- Job: the top surface of a vacuum table on which circuit boards up to 700 x 500 mm are screen printed. It must be flat, washable with solvent, and let suction through.
- Datum: centre of the top surface; x right, y back, z up.
- It is bonded over a stiff body of 1094 x 664 x 30 mm that lets air through to its upper face. It should also cover that body's edges and partly hide the gap below.
- A fixed deck lies at z -61.5. Three guide blocks stand on it, 76 x 76 mm, with tops at z -32.5, centred at x ±366, y -309 and at x -509, y -70.
- The table moves 10 mm each way in x and y over these blocks.
- A hand rest, 400 x 20 x 20 mm, is bonded to the middle of the front edge.
- Suction up to 150 mbar; squeegee force up to 460 N.
- One per machine, 300 a year.

Solvent and scraping rule out paint, so the skin is 1.5 mm stainless 304, polished. The body beneath carries the load. I laser-cut the blank with all its holes and fold down four sides, which needs no press tool.

It measures 1100 x 670 mm outside. That leaves 1.5 mm round the body, so its square edge clears the inside radius of the bends. The sides are 42 mm deep and hang 10.5 mm below the body.

They would strike the guide blocks, so three notches, each 126 mm wide, rise to z -31.5. They clear the blocks by 1 mm above and 25 mm at each side, more than the 10 mm of travel.

The suction field has 32 x 24 holes of 1.5 mm at 25 mm pitch, spanning 775 x 575 mm, so the largest board is held to its edges. Holes of 3 mm would have four times the open area to leak where no board lies.

CAD program (build123d, mm):

```python
"""Table skin."""

from build123d import *

SIDES = (-1, 1)
CUT = Mode.SUBTRACT
DECK_Z = 820
SHEET = 1.5
SKIN_W, SKIN_D, SKIN_H, TABLE_Z, PRINT_Y = 1100, 670, 42, 881.5, 400
TABLE_PLATE_T = 10
CORE_T = 20
TABLE_UNDER = TABLE_Z - SHEET - CORE_T - TABLE_PLATE_T
TABLE_GAP = TABLE_UNDER - DECK_Z
SUCTION_D, SUCTION_PITCH, SUCTION_HOLES = 1.5, 25, (32, 24)
REGISTER_X = 366
REGISTER_Y = 91
SIDE_REGISTER = (-509, 330)
REGISTER_TRAVEL = 10
GUIDE_W = 76
GUIDE_L = 76


def both(x, y, z):
    """Left and right, the same way round."""
    return [Pos(s * x, y, z) for s in SIDES]


REGISTERS = [*both(REGISTER_X, REGISTER_Y, DECK_Z), Pos(*SIDE_REGISTER, DECK_Z) * Rot(0, 0, -90)]


def outline(plane, corners):
    """A sketch through corners (u, v), or (u, v, radius) where they are rounded."""
    with BuildSketch(plane) as sketch:
        with BuildLine():
            Polyline(*[c[:2] for c in corners], close=True)
        make_face()
        for u, v, radius in [c for c in corners if len(c) > 2]:
            fillet(sketch.vertices().sort_by_distance((u, v, 0))[0], radius)
    return sketch.sketch


def mirrored(half):
    """The corners of an outline that is symmetric in u, from those of its right half."""
    return [*half, *((-u, *rest) for u, *rest in reversed(half))]


def folded(plane, path, t):
    """The section of a bent sheet: one face follows path, the metal lies to its left, and the inside radius is t."""
    points = [Vector(*p) for p in path]
    ways = [(b - a).normalized() for a, b in zip(points, points[1:])]
    near, far = [], []
    for p, a, b in zip(points, [ways[0], *ways], [*ways, ways[-1]]):
        q = p + Vector(-a.Y - b.Y, a.X + b.X) * (t / (1 + a.dot(b)))
        turn = a.cross(b).Z
        radii = [(), ()] if abs(turn) < 1e-9 else [(2 * t,), (t,)] if turn > 0 else [(t,), (2 * t,)]
        near.append((p.X, p.Y, *radii[0]))
        far.append((q.X, q.Y, *radii[1]))
    return outline(plane, near + far[::-1])


def pan(w, h, depth):
    """A sheet with its face on z = 0 and four flanges folded down; the corners are relieved."""
    for plane, wide, long in ((Plane.XZ, w, h), (Plane.YZ, h, w)):
        extrude(folded(plane, mirrored([(wide / 2, -depth), (wide / 2, 0)]), SHEET), amount=long / 2 - 2 * SHEET, both=True)


with BuildPart() as skin:
    pan(SKIN_W, SKIN_D, SKIN_H)
    with Locations(*[Pos(0, -PRINT_Y, -TABLE_Z) * unit for unit in REGISTERS]):
        Box(GUIDE_W + 5 * REGISTER_TRAVEL, 2 * GUIDE_L, 2 * TABLE_GAP, mode=CUT)
    with GridLocations(SUCTION_PITCH, SUCTION_PITCH, *SUCTION_HOLES):
        Hole(SUCTION_D / 2, SHEET)

result = skin.part
```
